This shaft carries the moving electrode of a vacuum capacitor and slides 17.25 mm upwards from its lowest position. Heights are from its foot, in that position.

- Electrode: socket of 15.03 mm bore, 0 to 5 mm, brazed.
- Guide: honed 15.00 mm bore from 24 to 34 mm and from 62 to 72 mm, opened to 15.4 mm between. Total play 0.02 mm.
- Drive nut: M10 × 1, 14 mm long, its flange seated at 72 mm. The nut rides on an M6 screw that turns in place, whose tip gets down to 46.5 mm above the foot at the top of the stroke.
- Key in the guide: 3 × 3 × 8 mm, upright, centred at 67 mm, its inner face 6.2 mm from the axis.

Air fills the bellows round the shaft below the guide. About 20 cm³ must escape upwards on each stroke. Pull on the shaft is 157 N, torque up to 1.5 N·m. It runs oiled, after a furnace at 780 °C or hotter. Volume: 3,000 a year.

The shaft must survive a brazing furnace and still slide with 0.02 mm of play, so it is 304 stainless, turned and then ground to 14.98 mm. It is 71.96 mm long.

An 8 mm bore runs right through and clears the M6 screw by 1 mm all round. The top is tapped M10 × 1 for 16 mm, 2 mm more than the nut needs.

The keyway is 3.03 mm wide and runs 30 mm down from the top, so the key still has 3.7 mm to spare at full stroke. Its floor is 6 mm from the axis, leaving 1 mm of wall over the M10 thread. At 1.5 N·m the key presses with about 220 N on the 4.7 mm² that its round ends and chamfer leave, or 47 MPa. Tightening the nut to 3 N·m doubles that for a moment.

Two 1.5 mm cross holes let the bellows breathe. One is at 6.5 mm, just above the socket, where the guide never quite covers it. The other leads from the bore into the keyway's lower end.

The model, in build123d:

```python
"""Stem."""

from build123d import *

SLIP = 0.03
BREAK = 0.3  # broken edge
ENVELOPE_L = 55
LOWER_SLEEVE_L = 12.5
UPPER_SLEEVE_L = 24.5
BEAD_DEPTH = 2.5
BEAD_H = 2
PLATE_T = 7.5
SLEEVE_SEAT = BEAD_DEPTH + BEAD_H
GUIDE_SEAT = 11.5
CAP_L = 9
CAP_LAP = 2.5
CUP_COUNT = 11
CUP_WALL = 0.2
OVERLAP, END_GAP = 13.8, 1.2  # at full mesh: 27 pF a mm and 28 pF at rims and hubs give 400 pF
FILLER = 0.02  # braze foil under each floor
FLOOR_PITCH = CUP_WALL + FILLER
STACK_H = CUP_COUNT * FLOOR_PITCH
RIM_H = STACK_H + END_GAP + OVERLAP
CARRIER_T = 1.5
STEM_D, STEM_PLAY, STEM_BORE = 15, 0.02, 8  # ground, and oiled in the honed guide
STEM_THREAD_L, STEM_TAP_HOLE_L = 16, 19
GUIDE_HEAD_H = 12.5
KEY_W = 3
KEYWAY_X = 6
KEYWAY_L = 30
VENT_D, STEM_VENT_Z = 1.5, 6.5  # the bellows breathes through stem, keyway and housing
NUT_D = 10
NUT_PITCH = 1
LOWER_FACE_Z = CAP_L - CAP_LAP
ENVELOPE_Z = LOWER_FACE_Z + SLEEVE_SEAT + LOWER_SLEEVE_L
ENVELOPE_TOP = ENVELOPE_Z + ENVELOPE_L
UPPER_FACE_Z = ENVELOPE_TOP + UPPER_SLEEVE_L + SLEEVE_SEAT
FIXED_Z = LOWER_FACE_Z + PLATE_T
CARRIER_Z = FIXED_Z + 2 * RIM_H - OVERLAP
STEM_Z = CARRIER_Z + CARRIER_T
GUIDE_Z = UPPER_FACE_Z - GUIDE_SEAT
NUT_Z = GUIDE_Z + GUIDE_HEAD_H
STEM_L = NUT_Z - STEM_Z
STEM_VENTS = STEM_VENT_Z, STEM_L - KEYWAY_L + KEY_W / 2


def rod(d, z0, z1, mode=Mode.ADD):
    """A cylinder on the axis of the piece that is being built."""
    with Locations((0, 0, (z0 + z1) / 2)):
        Cylinder(d / 2, z1 - z0, mode=mode)


def bore(d, z0, z1):
    rod(d, z0, z1, Mode.SUBTRACT)


def rims(piece, *places):
    """The circular edges at each (diameter, height)."""
    circles = piece.edges().filter_by(GeomType.CIRCLE)
    return [e for e in circles for d, z in places if abs(2 * e.radius - d) + (e.arc_center - Vector(0, 0, z)).length < 1e-4]


def cross_hole(d, z, outside, side=1, sink_d=0):
    """From that outside diameter to the axis, along X."""
    with Locations(Plane((side * outside / 2, 0, z), z_dir=(side, 0, 0))):
        if sink_d:
            CounterSinkHole(d / 2, sink_d / 2, outside / 2, 90)
        else:
            Hole(d / 2, outside / 2)


d = STEM_D - STEM_PLAY
with BuildPart() as stem:
    rod(d, 0, STEM_L)
    chamfer(rims(stem, (d, 0), (d, STEM_L)), BREAK)
    bore(STEM_BORE, 0, STEM_L)
    bore(NUT_D - NUT_PITCH, STEM_L - STEM_TAP_HOLE_L, STEM_L)
    bore(NUT_D, STEM_L - STEM_THREAD_L, STEM_L)
    with BuildSketch(Plane.YZ.offset(KEYWAY_X)):
        with Locations((0, STEM_L)):
            SlotOverall(2 * KEYWAY_L, KEY_W + SLIP, rotation=90)
    extrude(amount=KEY_W, mode=Mode.SUBTRACT)
    for z in STEM_VENTS:
        cross_hole(VENT_D, z, d)

result = stem.part
```
